This part carries a spray bar of about 0.4 kg, which pulls with up to 8 N in flight, under a quadcopter's motor. Its datum is the bar's flat top, on which it stands. There it goes over a plastic boss, 15.7 mm across at the foot, 15.2 mm at the top and 26 mm high, and is joined to it for good. From above, a metal spigot of 15.7 mm reaches down to 28.5 mm over the datum, with M3 threads across it at a height of 90 mm. A rubber sleeve, 25 mm outside, ends at a height of 120 mm. The bar has to come off the spigot with a hand key, in a place that is always wet with spray mix. The yearly number is 1,200.

Stock tube fits both neighbours at its nominal size: 19.05 mm with a 1.6 mm wall has a bore of 15.85 mm. That slides over the spigot with 0.15 mm of play, and leaves room for a film of epoxy round the plastic boss, thicker toward the boss's top because of its taper. But a drawn wall may be 0.1 mm over its size, which takes 0.2 mm off the bore and more than uses up the play. So each sawn length has to pass a 15.8 mm plug before it is anodised, and a tight one is reamed to 15.85 mm.

In 6061 the tube otherwise only needs sawing to 120 mm, which closes the distance from bar to sleeve, and one 3.4 mm hole drilled straight through both walls, 30 mm below its top. Two M3 screws, one from each side, then hold it to the spigot. With them out, tube and bar pull off together.

Eight newtons of flight load hardly stress the section. The wall is there for knocks, and so that a screw's head has metal to bear on. It is anodised against the spray mix.

The model, in CadQuery:

```python
"""Stem."""

import cadquery as cq

CLEAR = {3: 3.4, 4: 4.5, 5: 5.5, 6: 6.6}  # ISO 273, medium
STEM_D, STEM_WALL, STEM_L, NUB_DROP = 19.05, 1.6, 120, 30


def make_ring(outer, inner, high):
    """A washer, gasket, sleeve or tube that stands on z = 0."""
    return cq.Workplane("XY").circle(outer / 2).circle(inner / 2).extrude(high)


nub_hole = (
    cq.Workplane("YZ", origin=(0, 0, STEM_L - NUB_DROP))
    .circle(CLEAR[3] / 2)
    .extrude(STEM_D, both=True)
)
stem = make_ring(STEM_D, STEM_D - 2 * STEM_WALL, STEM_L).cut(nub_hole)

result = stem
```
